- Top plate of an indoor four-wheel robot; carries 20 kg of customers' equipment, fixed with M3 and M5 screws. 300 a year.
- Datum: centre line, above the rear axle; y forward.
- Eight posts, 20 mm square with M5 threads: (±100, 617), (±145, 469), (±145, 243), (±192.8, 121.6).
- Display stand, M4 threads: (±8, 47.4) and (±8, 61.4). A 24 mm wide tongue under the display must be stopped at y = 11.1 and 31.4.
- Scanner: four M3 on a 43 mm circle round (0, 522). Camera foot: M3 at x = ±11 and ±18.5, y = 613.5.
- Two 22 mm panel buttons at (±169, 106).
- Leads rise from a computer under the deck, with its sockets near (50, 195), to the display, the scanner and the camera.
- Rear tyres come in to x = ±224. Front tyres' inner faces swing 65.5 mm from pivots at (±162, 586), up to 35.5°. The wheels are 180 mm across, their rims are hollow on the inner side with a 154 mm bore, and their axles lie 61 mm under the deck's underside.

The deck is a flat plate with many holes, so the laser cuts it complete from 3 mm 6061-T6. Its edges are then broken and it is anodised.

The 20 kg may stand midway between posts 290 mm apart. Taking the 181 mm strip ahead of the window as a beam, 196 N gives about 52 MPa and 3.5 mm of sag. That is strong enough, and heavy equipment can sit nearer the posts.

The plate is 420 mm wide at the wings and narrows to 310 mm, which leaves room for the turned front tyres. At full lock the front wing's rear corner stands 1 mm inside the hollow rim, and the tyre clears the plate's edge by about 2.5 mm. A 130 × 111 mm window lets the display's thick video lead through; two round holes take bushings for thinner ones. The 28 mm wide slot gives the tongue 2 mm on each side, and its front and rear edges are the tilt stops. Customers get 18 spare M5 and 17 spare M3 clearance holes.

The model, in CadQuery:

```python
"""Deck."""

import math
import cadquery as cq

CLEAR = {3: 3.4, 4: 4.5, 5: 5.5, 6: 6.6}
PLATE_Z, PLATE_T = 43, 6  # underside and thickness of floor plate and axle plate
FLOOR = PLATE_Z + PLATE_T
POST_H = 102
POST_W = 20
DECK_Z, DECK_T = FLOOR + POST_H, 3
TOP = DECK_Z + DECK_T
WING_X, WAIST_X = 210, 155  # half widths
TAIL_Y = -44
TAIL_CUT = 14
SHOULDER_Y = 126
NOSE_Y = 627
WAIST_Y, WING_Y = (168, 475), (539, 593)
PLATE_CORNER = 2
OUTLINE = [(WING_X, SHOULDER_Y), (WAIST_X, WAIST_Y[0]), (WAIST_X, WAIST_Y[1]), (WING_X, WING_Y[0]), (WING_X, WING_Y[1]), (WAIST_X, NOSE_Y)]
SHOULDER_ANGLE = math.degrees(math.atan2(WAIST_Y[0] - SHOULDER_Y, WING_X - WAIST_X))
SHOULDER_POST = (11, 14)  # along the shoulder from its corner, and in from its edge
SQUARE_POSTS = [(100, NOSE_Y - POST_W / 2), (WAIST_X - POST_W / 2, 469), (WAIST_X - POST_W / 2, 243)]
WINDOW_Y, WINDOW = 238.5, (130, 111)
SPARE_5 = [(178, 518), (190, 570), (124, 614), (144, 388), (90, 336), (144, 305), (144, 164), (190, 69), (190, -20)]  # for payloads
SPARE_3 = [(48, -22), (48, 353), (48, 413), (144, 140)]
SPARE_3_ODD = [(130, 409), (130, 449), (54, 449), (28, 413), (36, 382), (36, 483), (127, 78), (-99, 74), (-122, 74)]
TAIL_HOLE, TAIL_HOLE_D = (0, -20), 7
GROMMETS, GROMMET_SIZES = [(-40, 492), (84, 104)], [(22, 17.5), (14, 11)]  # hole and bore: one passes the sensors' USB-A plugs, the other the touch lead's USB-C
BUTTON_AT = (169, 106)
BUTTON_HOLE = 22.3
SCREEN_AT = (0, 10, 159)
SCREEN_TILT = 12
HUMP_T = 18
FRAME_T = 4
HINGE_Y = 28
HINGE_Z = 48
TILT_RANGE = (0, 15)  # any further, the screen would roof the stop button
TONGUE_W = 24
TONGUE_ROOM = 2
STAND_FOOT_SCREWS = [(x, y) for x in (-8, 8) for y in (0, 14)]
SCANNER_Y = 522
SCANNER_LEGS = 43
CAMERA_AT, CAMERA_TILT, CAMERA = (0, 609, 185.5), 15, (165, 34, 30)
CRADLE = (50, 12, 10)
CRADLE_BACK = 10
FOOT_SCREWS = [(x, 9) for x in (-18.5, -11, 11, 18.5)]


def polar(radius, angle):
    return radius * math.cos(math.radians(angle)), radius * math.sin(math.radians(angle))


def both_sides(points):
    return [(side * x, y) for side in (-1, 1) for x, y in points]


def symmetric(half):
    """The outline whose right half runs forward through these points."""
    return [*half, *[(-x, y) for x, y in reversed(half)]]


def shoulder():
    """The place of the right shoulder post."""
    c, s = polar(1, SHOULDER_ANGLE)
    along, inward = SHOULDER_POST
    return WING_X - along * c - inward * s, SHOULDER_Y + along * s - inward * c


def tongue_y(tilt, face, z):
    """Where a face of the screen's frame, so far behind the screen's front, passes the height z."""
    lean = math.radians(SCREEN_TILT + tilt)
    return HINGE_AT.y + (face - HINGE_Y) / math.cos(lean) + (z - HINGE_AT.z) * math.tan(lean)


POST_HOLES = both_sides([*SQUARE_POSTS, shoulder()])
SCREEN_PLACE = cq.Location(SCREEN_AT, (1, 0, 0), -SCREEN_TILT)
HINGE_AT = cq.Vector((SCREEN_PLACE * cq.Location((0, HINGE_Y, HINGE_Z))).toTuple()[0])
TONGUE_SLOT_Y = (tongue_y(TILT_RANGE[1], HUMP_T, DECK_Z), tongue_y(TILT_RANGE[0], HUMP_T + FRAME_T, TOP))
CAMERA_PLACE = cq.Location(CAMERA_AT, (1, 0, 0), CAMERA_TILT)
CRADLE_PLACE = CAMERA_PLACE * cq.Location((0, -CRADLE_BACK, -(CAMERA[2] + CRADLE[2]) / 2))
CRADLE_AT = cq.Vector(CRADLE_PLACE.toTuple()[0])
SCANNER_HOLES = [(x, SCANNER_Y + y) for x, y in (polar(SCANNER_LEGS / 2, 90 * k) for k in range(4))]
STAND_HOLES = [(x, HINGE_AT.y + y) for x, y in STAND_FOOT_SCREWS]
CAMERA_HOLES = [(x, CRADLE_AT.y + y) for x, y in FOOT_SCREWS]

tongue_slot = (
    cq.Workplane("XY")
    .center(0, sum(TONGUE_SLOT_Y) / 2)
    .rect(TONGUE_W + 2 * TONGUE_ROOM, TONGUE_SLOT_Y[1] - TONGUE_SLOT_Y[0])
    .extrude(DECK_T)
    .edges("|Z")
    .fillet(TONGUE_ROOM / 2)
)

deck = (
    cq.Workplane("XY")
    .polyline(symmetric([(WING_X - TAIL_CUT, TAIL_Y), (WING_X, TAIL_Y + TAIL_CUT), *OUTLINE]))
    .close()
    .moveTo(0, WINDOW_Y)
    .rect(*WINDOW)
    .extrude(DECK_T)
    .edges("|Z")
    .fillet(PLATE_CORNER)
    .cut(tongue_slot)
)
for diameter, places in (
    (CLEAR[5], POST_HOLES + both_sides(SPARE_5)),
    (CLEAR[4], STAND_HOLES),
    (CLEAR[3], SCANNER_HOLES + CAMERA_HOLES + both_sides(SPARE_3) + SPARE_3_ODD),
    (TAIL_HOLE_D, [TAIL_HOLE]),
    *[(hole, [place]) for place, (hole, _) in zip(GROMMETS, GROMMET_SIZES)],
    (BUTTON_HOLE, both_sides([BUTTON_AT])),
):
    deck = deck.faces(">Z").workplane(origin=(0, 0, DECK_T)).pushPoints(places).hole(diameter)

result = deck
```
